One small bush does two jobs in a bench mixer, six times per machine (6,000 a year).

**As a guide**, four times:
- It slides dry on a 22.2 mm stainless post, by hand.
- It sits in a 26 mm steel bore. Measured from the bore's mouth, a groove 27 mm across runs from 20.6 to 23.1 mm, and a locking screw crosses at 24 mm, which it must not reach.
- It goes in by hand pressure and stays in when the plate is pulled along the post.
- Its outer end takes up to 570 N sideways while the locking screw is tight.
- Play on the post at that end: 0.2 to 0.4 mm.

**As a cover**, twice:
- It stands loose round the post on a flat housing top and covers a 27 mm hole.

Wiped with 70% ethanol, at 4 to 40 °C.

Dry sliding on stainless steel and a snap fit both point to acetal, and 6,000 a year pays for a small mould.

The tube is 26.05 mm outside, a light press in the bore, and reaches 23.5 mm in, 0.5 mm short of the screw. Near its tail a ring stands 0.4 mm proud, sloped in front and steep behind. It snaps into the groove, with its holding face at 21 mm. A closed tail would not go in by hand: it must shrink by 0.85 mm across, which takes about 500 N, where a palm gives perhaps 150. So six slits part it into fingers, 15 mm long. The slits are 2 mm wide at the end and narrow by the bore's draft, and ribs on the bore's slide form them. Each finger gives way by 0.43 mm at the ring under about 10 N, so at a friction of 0.2 the six drag with 12 N. The 8.5 mm beside the flange stays whole; its press fit of 0.05 mm bears on the bore with about 510 N, and drags with 102. The push is thus roughly 115 N, most of it from the press fit. Another 0.02 mm on the tube would take it past 150, so that is the size to watch in the mould.

A flange, 31 mm across and 1.5 thick, stops the sleeve at the bore's mouth. As a cover, the same flange overlaps the 27 mm hole by 2 mm all round.

The bore needs draft, so I put the tight end where the load is: 22.55 mm at the flange, which leaves 0.33 mm of play, opening at 0.75° toward the tail. Its wear under 570 N is to be tested. The mould parts along the axis, so the outside stays straight for its seat, and a slide forms the bore.

CAD program (build123d, mm):

```python
"""Sleeve. The bore is closest on the post at the flange, and opens from there by its draft; the flange thins toward its rim."""

from math import radians, tan
from build123d import *

COLLAR_BORE = 26
SLEEVE_L, SLEEVE_D, SLEEVE_BORE, SLEEVE_FLANGE_D, SLEEVE_FLANGE_T = 25, COLLAR_BORE + 0.05, 22.55, 31, 1.5
DRAFT, FLANGE_THINNING = 0.75, 0.08
BARB, BARB_L = 0.4, 2.5  # a ring on the sleeve's tail keeps it in the collar
SLITS, SLIT_W, SLIT_L = 6, 2, 15  # they part the tail into fingers, so that the ring goes in by hand

bore, wall, rim, tail = SLEEVE_BORE / 2, SLEEVE_D / 2, SLEEVE_FLANGE_D / 2, SLEEVE_FLANGE_T - SLEEVE_L
with BuildPart() as sleeve:
    with BuildSketch(Plane.XZ):
        Polygon((bore, SLEEVE_FLANGE_T), (bore + SLEEVE_L * tan(radians(DRAFT)), tail), (wall - 0.3, tail), (wall + BARB, tail + BARB_L - 0.5),
                (wall + BARB, tail + BARB_L), (wall, tail + BARB_L + 0.05), (wall, 0), (rim, FLANGE_THINNING), (rim, SLEEVE_FLANGE_T - FLANGE_THINNING), align=None)
    revolve()
    with BuildSketch(Plane.XY.offset(tail)):
        with PolarLocations(SLEEVE_D / 2, SLITS):
            Rectangle(5, SLIT_W)  # longer than the wall and ring are thick
    extrude(amount=SLIT_L, taper=DRAFT, mode=Mode.SUBTRACT)

result = sleeve.part
```
